Inside a coil winder's right wall stands a plate that holds spindle, traverse and motor. The wall covers its outer face. Positions: (y from cabinet front, z from bench); 500 a year.

- Stands on the floor, z 27; enters upright through a rear opening, z 45 to 255. The cabinet's front leans from (0, 81) to (50, 275).
- Spindle housing, 68 mm, from outside at (95, 90); four M6 on 82, at 45°. Wire and coil: 50 N, 195 mm outside.
- On the inner face at z 195: 12 mm tie rods at y 125 and 259, each with an M6 end screw; a 26 × 8 bearing at y 170, floating axially; a 32 mm flanged bush at y 218, four M5 on 43, 175 N.
- Four 20 mm motor posts, M8, y 166 and 254, z 42 and 138, sliding 10 mm in y.
- M6 from outside: (140, 38), (210, 38), (55, 145), (148, 224), (252, 160), (252, 222), (48, 44).

Spindle, traverse and motor are all located by this plate, so their distances depend on one piece. The outline is laser-cut from 10 mm S235. The bearing seats are milled, since a laser edge is not true enough for them. The plate is then blackened.

Ten millimetres give M6 a full thread. At the spindle that is ample: 50 × 195 = 9,750 N mm, shared by two screws at 58 mm spacing, is 84 N each.

It is 208 mm high, so it passes the 210 mm opening. The upper front corner is cut off, because the leaning front would hit it.

The screw's end bearing sits in a pocket 8.5 mm deep and has 0.5 mm to float. The tie rods sit 3 mm deep. Their screws are countersunk from outside, where the wall must lie flat.

The motor slots are 20 × 10 mm, so each 20 mm post still bears on 5 mm of steel at either side.

CAD program (FreeCAD, mm):

```python
"""Right plate, lying on its inner face: x runs back from the cabinet's front, y up from the bench, z outward from the inner face."""

import math
import FreeCAD as App
import Part
from FreeCAD import Vector


def polar(r, angle, about=(0, 0)):
    return about[0] + r * math.cos(math.radians(angle)), about[1] + r * math.sin(math.radians(angle))


def circle_of(d, count, start=45, about=(0, 0)):
    return [polar(d / 2, start + k * 360 / count, about) for k in range(count)]


def corners(w, h, about=(0, 0)):
    return [(about[0] + i * w / 2, about[1] + j * h / 2) for j in (-1, 1) for i in (-1, 1)]


CLEAR = {3: 3.4, 4: 4.5, 5: 5.5, 6: 6.6, 8: 9}
SUNK_HEAD = {4: (8.96, 2.5), 6: (13.44, 4)}  # across, key
B6000 = (10, 26, 8)
LEAD_IN = 0.5
CAB_T = 2
FOOT_H = 25
FLOOR_Z = FOOT_H + CAB_T
PLATE_T, PLATE_TOP, PLATE_REAR = 10, 235, 272
RIGHT_FRONT = 28
END_HOLE = 20
WALL_HOLES = [(140, 38), (210, 38), (55, 145), (148, 224)]
SPINDLE = (95, 90)
HOUSING_D = 68
FLANGE_HOLES = circle_of(82, 4)
MOTOR = (SPINDLE[0] + 121, SPINDLE[1])
MOTOR_PLATE_AT = (-6, 0)
MOTOR_POSTS = corners(88, 96, MOTOR_PLATE_AT)
MOTOR_SLOTS, BELT_TAKE_UP = [(MOTOR[0] + u, MOTOR[1] + v) for u, v in MOTOR_POSTS], 10  # the belt is tensioned in these, and locked from outside
TRAVERSE_Z = 195
BAR, SCREW, RODS = (218, TRAVERSE_Z), (170, TRAVERSE_Z), [(y, TRAVERSE_Z) for y in (125, 259)]
ROD_D = 12
ROD_SEAT = 3
LM20 = (32, 42)
LM20_HOLES = circle_of(43, 4)
MAST_Y = 252
MAST_BOLTS = (160, 222)
TAPE_BAR = (-13.5, 44)
BLOCK_BOLTS = (14, 48)

UP, DOWN = Vector(0, 0, 1), Vector(0, 0, -1)


def slots(size, spots):
    """Slots along x, right through the plate."""
    length, width = size
    r, u = width / 2, (length - width) / 2
    tools = []
    for x, y in spots:
        a, b = Vector(x - u, y - r, -1), Vector(x + u, y - r, -1)
        c, d = Vector(x + u, y + r, -1), Vector(x - u, y + r, -1)
        outline = Part.Wire([
            Part.LineSegment(a, b).toShape(),
            Part.Arc(b, Vector(x + u + r, y, -1), c).toShape(),
            Part.LineSegment(c, d).toShape(),
            Part.Arc(d, Vector(x - u - r, y, -1), a).toShape(),
        ])
        tools.append(Part.Face(outline).extrude(Vector(0, 0, PLATE_T + 2)))
    return tools


def drill(spots, d, depth):
    """Holes that go up from the underside."""
    return [Part.makeCylinder(d / 2, depth, Vector(x, y, 0), UP) for x, y in spots]


def pierce(spots, d):
    return [Part.makeCylinder(d / 2, PLATE_T + 2, Vector(x, y, -1)) for x, y in spots]


def countersunk(spot, direction, r, sink_r, depth=PLATE_T + 1):
    """A hole with a 90 degree countersink, into the plate along direction."""
    start = Vector(*spot, PLATE_T if direction.z < 0 else 0)
    return [
        Part.makeCylinder(r, depth, start, direction),
        Part.makeCone(sink_r, 0, sink_r, start, direction),
    ]


def bored(spot, direction, d, depth=PLATE_T + 1):
    """Seats with a lead-in."""
    return countersunk(spot, direction, d / 2, d / 2 + LEAD_IN, depth)


def sink(spot, direction, d):
    return countersunk(spot, direction, CLEAR[d] / 2, SUNK_HEAD[d][0] / 2)


points = [(RIGHT_FRONT, FLOOR_Z), (PLATE_REAR, FLOOR_Z), (PLATE_REAR, PLATE_TOP), (100, PLATE_TOP), (RIGHT_FRONT, 145)]
outline = Part.makePolygon([Vector(x, y, 0) for x, y in points + points[:1]])
plate = Part.Face(outline).extrude(Vector(0, 0, PLATE_T))
plate = plate.makeFillet(5, [e for e in plate.Edges if e.BoundBox.ZLength > PLATE_T / 2])

tools = bored(SPINDLE, DOWN, HOUSING_D)
tools += bored(BAR, UP, LM20[0])  # bush seat LM20
tools += pierce([SCREW], END_HOLE)
tools += bored(SCREW, UP, B6000[1], B6000[2] + 0.5)  # housing seat 6000, floating
tools += pierce([(SPINDLE[0] + u, SPINDLE[1] + v) for u, v in FLANGE_HOLES], 6)
tools += pierce([*WALL_HOLES, *[(MAST_Y, z) for z in MAST_BOLTS], (BLOCK_BOLTS[1], TAPE_BAR[1])], 6)
tools += pierce([(BAR[0] + u, BAR[1] + v) for u, v in LM20_HOLES], 5)
tools += slots((PLATE_T + BELT_TAKE_UP, PLATE_T), MOTOR_SLOTS)
tools += drill(RODS, ROD_D, ROD_SEAT)
for p in RODS:
    tools += sink(p, DOWN, 6)

for tool in tools:
    plate = plate.cut(tool)

result = plate.removeSplitter()
Part.show(result)
```
